A combat robot's 0.7 kg battery goes in and out through an opening in the floor. Two of these parts hold it down from above when the robot is struck or thrown over.

- Datum: the floor's upper face and the battery's lengthwise centre plane.
- The battery is 47 mm wide, and its top is 48 mm above the floor. Foam liners, 1 mm when squeezed, lie on its top and sides.
- The floor opening is 49 mm wide and must stay free.
- The parts stand 30 mm either side of the battery's middle. A fuse and a plug on top take up the middle 37 mm of its length.
- On one side a motor's tags come within 30.5 mm of the centre plane; the motor begins 8.5 mm above the floor.
- On the same side a second motor, 36 mm in diameter, lies lengthwise above one of the parts. Its axis is 31.5 mm from the centre plane and 68.5 mm above the floor.
- The floor is 3 mm sheet, and its M3 × 8 screws are driven from below.
- Shock: 16 g, about 55 N on each part.
- Two a year.

With the battery entering from below, the holder can be a fixed bridge. A 16 × 2 mm aluminium flat bar, bent to a hat, is enough, and 5052-H32 takes a bend of one thickness inside without cracking.

Inside, the hat is 49 mm wide and 49 mm high: the battery plus its foam. Its legs therefore stand at the edges of the floor opening. Outside they reach 26.5 mm from the centre plane, 4 mm short of the motor's tags. The hat's upper bend, with its outer radius of 4 mm, passes 1.3 mm from the second motor, so the hat must not be made higher or wider. At 16 mm wide, the bar also keeps 3.5 mm from the plug on top.

A shock of 55 N spread over the 49 mm top bends it with 55 × 49 / 8 = 337 N mm. On a section modulus of 10.7 mm³ that is 32 MPa, far below the alloy's yield.

The feet are 14 mm long. Each has a 4.2 mm hole, 35.5 mm from the centre plane, for a self-clinching M3 nut. A 2 mm foot is thin for a thread, and nobody can hold a loose nut there while driving the screw from below.

The model, in OpenSCAD:

```openscad
// Battery strap.

$fn = 96;
eps = 0.01;

BATTERY = [116, 47, 45];
PAD = 3;
LINER = 1;
STRAP_WIDTH = 16;
STRAP_SHEET = 2;
STRAP_FOOT = 14;
STRAP_LEG = BATTERY[1] / 2 + LINER + STRAP_SHEET;  // outer face of a leg
STRAP_SCREW = STRAP_LEG + STRAP_FOOT - 5;
CLINCH_HOLE = 4.2;
SIDES = [-1, 1];

top = PAD + BATTERY[2] + LINER + STRAP_SHEET;
t = STRAP_SHEET;
r = STRAP_SHEET;  // inside radius of the bends
toe = STRAP_LEG + STRAP_FOOT;
foot_bend = [STRAP_LEG + r, t + r];
top_bend = [STRAP_LEG - t - r, top - t - r];

// Points of an arc about c, from angle a to angle b
function arc(c, radius, a, b, n = $fn / 4) =
    [for (i = [0:n]) let (w = a + (b - a) * i / n) c + radius * [cos(w), sin(w)]];

// Takes a cylinder away along Z
module bore(d, start, depth) {
    translate([0, 0, start - eps])
        cylinder(d = d, h = depth + 2 * eps);
}

module half_section() {
    polygon(concat(
        [[toe, 0], [toe, t]],
        arc(foot_bend, r, 270, 180),
        arc(top_bend, r + t, 0, 90),
        [[0, top], [0, top - t]],
        arc(top_bend, r, 90, 0),
        arc(foot_bend, r + t, 180, 270)
    ));
}

module section() {
    half_section();
    mirror([1, 0]) half_section();
}

module strap() {
    difference() {
        rotate([90, 0, 0])
            linear_extrude(height = STRAP_WIDTH, center = true)
                section();
        for (side = SIDES)
            translate([side * STRAP_SCREW, 0, 0])
                bore(CLINCH_HOLE, 0, t);
    }
}

strap();
```
